Customers bolt their tools to this plate on the front of an air cylinder. The origin is the cylinder's axis, x and y across, in mm.

- Piston rod: 16 mm, butts on the rear face at the centre, held by an M8 × 16 screw with a 13 × 5 head. As the strokes stop, it pushes with up to 1.6 kN and pulls with up to 1.8 kN.
- Guide rods: 6 mm, at (20, 20) and (−20, −20), each held by an M3 × 8 screw with a 5.5 × 3 head. They need a little sideways freedom until tightened.
- Mounting screws: M5 with 8.5 heads, at (−20, 20) and (20, −20). They must pass the plate while it is fitted.
- Tool: two M5 threads on the guide diagonal and two plain 5.1 mm holes on the other, on a 33 circle.

No screw head may stand above the front. Keep within 55 square and 12 thick. 3,000 a year.

The outline follows the two diagonals. On one, ears 12 mm wide reach out to the guide rods. On the other, the corners are cut off 23 mm from the centre. An M5 head comes in to 24 mm, so it passes with 1 mm to spare.

I mill it from 6061-T6 flat bar and anodise it. Ten millimetres of thickness gives the tool threads two diameters of depth and sinks every head. The centre counterbore is 14 mm across and 6 mm deep, which leaves 4 mm under the M8 head: 1,800 / (π × 13 × 4) = 11 MPa in shear.

At the ears, counterbores 3.4 mm deep face seats 3 mm deep at the rear, with 3.6 mm between them. The seats are 6.1 mm, so the guide rods can find their own line before the screws clamp them. Both faces have a 0.4 mm chamfer, since hands touch these edges.

The model, in build123d:

```python
"""Plate."""

from math import sqrt
from build123d import *

GUIDE_D = 6
M5 = (5, 0.8, 4.2)
CORNER_PITCH = 40
CORNER = CORNER_PITCH / 2
GUIDES = [(CORNER, CORNER), (-CORNER, -CORNER)]
PLATE_T = 10
PLATE_W = 41.4
PLATE_EARS_W = 50
PLATE_CUT_W = 46  # across the corners that clear the mounting bolts
PLATE_TIPS_W = 67
EAR_W = 12
EAR_ROOT_R = 2.5
PLATE_EDGE = 0.4
TOOL_CIRCLE_D = 33
TOOL_PLAIN_D = 5.1
CENTRE_HOLE = (9, 14, 6)  # clearance for M8, counterbore, its depth
EAR_HOLE = (3.4, 6.5, 3.4)  # the same for M3
GUIDE_SEAT_D = GUIDE_D + 0.1  # the guide rods find their own line before the screws are tightened
GUIDE_SEAT_L = 3
TOOL_XY = TOOL_CIRCLE_D / 2 / sqrt(2)
TOOL_TAPPED = [(TOOL_XY, TOOL_XY), (-TOOL_XY, -TOOL_XY)]
TOOL_PLAIN = [(-TOOL_XY, TOOL_XY), (TOOL_XY, -TOOL_XY)]


def plate_corners():
    """The plate's outline, anticlockwise, as (x, y, radius)."""
    side, ear = PLATE_W / 2, PLATE_EARS_W / 2
    flank, tip, cut = EAR_W / sqrt(2), PLATE_TIPS_W / sqrt(2) - ear, PLATE_CUT_W / sqrt(2) - side
    half = [(side, -cut, 0), (side, side - flank, EAR_ROOT_R), (ear, ear - flank, 0), (ear, tip, 0),
            (tip, ear, 0), (ear - flank, ear, 0), (side - flank, side, EAR_ROOT_R), (-cut, side, 0)]
    return half + [(-x, -y, r) for x, y, r in half]


with BuildPart() as plate:
    with BuildSketch() as outline:
        Polygon([(x, y) for x, y, _ in plate_corners()], align=None)
        fillet([outline.vertices().sort_by_distance((x, y, 0))[0] for x, y, r in plate_corners() if r], EAR_ROOT_R)
    extrude(amount=-PLATE_T)
    for places, (hole_d, cbore_d, cbore_l) in (([(0, 0)], CENTRE_HOLE), (GUIDES, EAR_HOLE)):
        with Locations(places):
            CounterBoreHole(hole_d / 2, cbore_d / 2, cbore_l)
    with Locations([(x, y, -PLATE_T) for x, y in GUIDES]):
        Cylinder(GUIDE_SEAT_D / 2, GUIDE_SEAT_L, align=(Align.CENTER, Align.CENTER, Align.MIN), mode=Mode.SUBTRACT)
    # The tool's holes: two M5 and two plain
    with Locations(TOOL_TAPPED):
        Hole(M5[0] / 2)
    with Locations(TOOL_PLAIN):
        Hole(TOOL_PLAIN_D / 2)
    back, *_, front = plate.faces().sort_by(Axis.Z)
    chamfer(front.edges() + back.edges(), PLATE_EDGE)

result = plate.part
```
